An air gripper's cylinder needs a removable lower end that also stops the piston. Heights are from the base of the body.

- A circlip's upper face is at 3.3 mm, in a 28 mm counterbore. The counterbore's shoulder is at 4.65 mm.
- Above the shoulder the bore is 26 mm. It is to be sealed with a 23 x 1.5 mm O-ring.
- Air enters through a 2 mm drilling in the bore wall, centred 9 mm up, and must reach the piston even when it is at its stop.
- The piston's underside must stop at 9.6 mm, with 289 N behind it. It has an 8.6 mm opening in its middle.
- Proof pressure is 10.5 bar, or 557 N on the cap.
- A dealer must be able to draw the cap out with hand tools.
- 1,500 a year.

The cap is a stepped plug, turned from aluminium bar and anodised.

Its flange, 27.9 mm across and 1.2 mm thick, sits between shoulder and circlip with 0.15 mm of float, so the circlip can always snap in. At proof pressure the 2 mm of metal between O-ring groove and circlip shears at 557 / (π x 23.6 x 2) = 3.8 MPa. The lower edge is left square to bear fully on the circlip.

The 25.9 mm plug carries a groove 2 mm wide that squeezes the O-ring to 1.2 mm. The plug ends at 8.1 mm, almost wholly below the air drilling. From there a 14 mm boss rises to 9.6 mm and stops the piston. It leaves a ring 6 mm wide for air, and the contact pressure is about 3.5 MPa.

A blind M3 thread in the outer face takes a screw to pull on. It stops inside the boss, so it opens no leak path.

The part in CadQuery (millimetres):

```python
"""End cap 25. Its outer face is on z = 0, which lies 3.3 mm above the base of the body; the boss points up."""

import math
import cadquery as cq

PITCH = {2.5: 0.45, 3: 0.5, 4: 0.7, 5: 0.8, 6: 1.0}  # ISO metric coarse threads
DRILL_POINT = 140
THREAD_MOUTH = 0.2  # countersink at each tapped hole
LEAD_IN = 0.3  # chamfer at bores, spigots and outside edges
CAP_PLAY = 0.1  # across
MAGNET_PLAY = 0.2  # across and along: the holder never clamps the brittle ring
PULLER, PULLER_THREAD = 3, 3  # blind M3 to draw the cap out by
RELIEF = 0.5
CAP_STEP = 1  # shoulder of the cap's counterbore
PISTON_GROOVE = 2.5
CAP_GLAND = 1.2
CAP_GROOVE = 2
CAP_LAND = 0.8
SEAL_LAND = 1


class Size:
    """The sizes of one gripper. Pairs read (16 mm bore, 25 mm bore); heights are from the base, jaws open."""

    def __init__(s, bore):
        def pair(small, large):
            return small if bore == 16 else large

        # Body
        s.height = pair(45, 60)
        s.slot_depth = pair(14.5, 21.5)
        s.seal_groove = pair(2, 2.5)  # open seat for the rod seal and the guide bush
        s.bush_len = pair(4, 6)
        # Rod and piston
        s.stroke = pair(4.7, 6.4)
        s.piston_land, s.top_land = pair((1.6, 1), (2.4, 1.4))  # under and over the seal
        s.magnet_t = pair(2.5, 3.5)
        s.holder_t = pair(1.2, 1.5)
        s.bumper_t = pair(1, 1.5)
        # End cap and DIN 472 circlip
        s.flange_t, s.stop_d = pair((1, 10), (1.2, 14))
        s.clip_t, s.clip_z = pair((1, 1.5), (1.2, 2.1))

        # Worked out
        s.floor_z = s.height - s.slot_depth
        s.cap_bore = bore + 2 * RELIEF
        s.seal_top = s.floor_z - SEAL_LAND
        s.bush_z = s.seal_top - s.seal_groove - s.bush_len
        s.shoulder_z = s.bush_z - s.bumper_t
        s.holder_z = s.shoulder_z - s.holder_t
        s.crown = s.piston_land + PISTON_GROOVE + s.top_land
        s.piston_h = s.crown + s.magnet_t + MAGNET_PLAY
        s.piston_z = s.holder_z - s.piston_h
        s.counterbore = s.cap_bore + 2 * CAP_STEP
        s.cap_z = s.clip_z + s.clip_t
        s.cap_groove_z = s.flange_t + CAP_LAND
        s.cap_rim = s.cap_groove_z + CAP_GROOVE + CAP_LAND
        s.cap_h = s.piston_z - s.stroke - s.cap_z


LARGE = Size(25)


def point_length(d):
    return d / 2 / math.tan(math.radians(DRILL_POINT / 2))


def drilled_depth(thread, depth):
    """A blind tapped hole is drilled three pitches deeper than its thread."""
    return depth + 3 * PITCH[thread]


def half_section(points):
    """A closed half section (radius, height) to revolve about Z."""
    return cq.Workplane("XZ").polyline(points).close()


def tapped_hole(thread, depth, drilled):
    """The room of a countersunk blind thread, down from the origin."""
    r, core = thread / 2, (thread - PITCH[thread]) / 2
    return half_section([(0, 0), (r + THREAD_MOUTH, 0), (r, -THREAD_MOUTH), (r, -depth), (core, -depth),
                         (core, -drilled), (0, -drilled - point_length(2 * core))]).revolve(360, (0, 0, 0), (0, 1, 0))


def cap_outside(s):
    stop, r, flange = s.stop_d / 2, (s.cap_bore - CAP_PLAY) / 2, (s.counterbore - CAP_PLAY) / 2
    return [(stop - LEAD_IN, s.cap_h), (stop, s.cap_h - LEAD_IN), (stop, s.cap_rim), (r - LEAD_IN, s.cap_rim), (r, s.cap_rim - LEAD_IN),
            (r, s.flange_t), (flange - THREAD_MOUTH, s.flange_t), (flange, s.flange_t - THREAD_MOUTH), (flange, 0)]


s = LARGE

puller = tapped_hole(PULLER, PULLER_THREAD, drilled_depth(PULLER, PULLER_THREAD))
plug = half_section([(0, s.cap_h), *cap_outside(s), (0, 0)]).revolve(360, (0, 0, 0), (0, 1, 0))
groove = (  # O-ring groove
    cq.Workplane("XY", origin=(0, 0, s.cap_groove_z))
    .circle(s.cap_bore / 2)
    .circle(s.cap_bore / 2 - CAP_GLAND)
    .extrude(CAP_GROOVE)
)

result = plug.cut(groove).cut(puller.rotate((0, 0, 0), (1, 0, 0), 180))
```
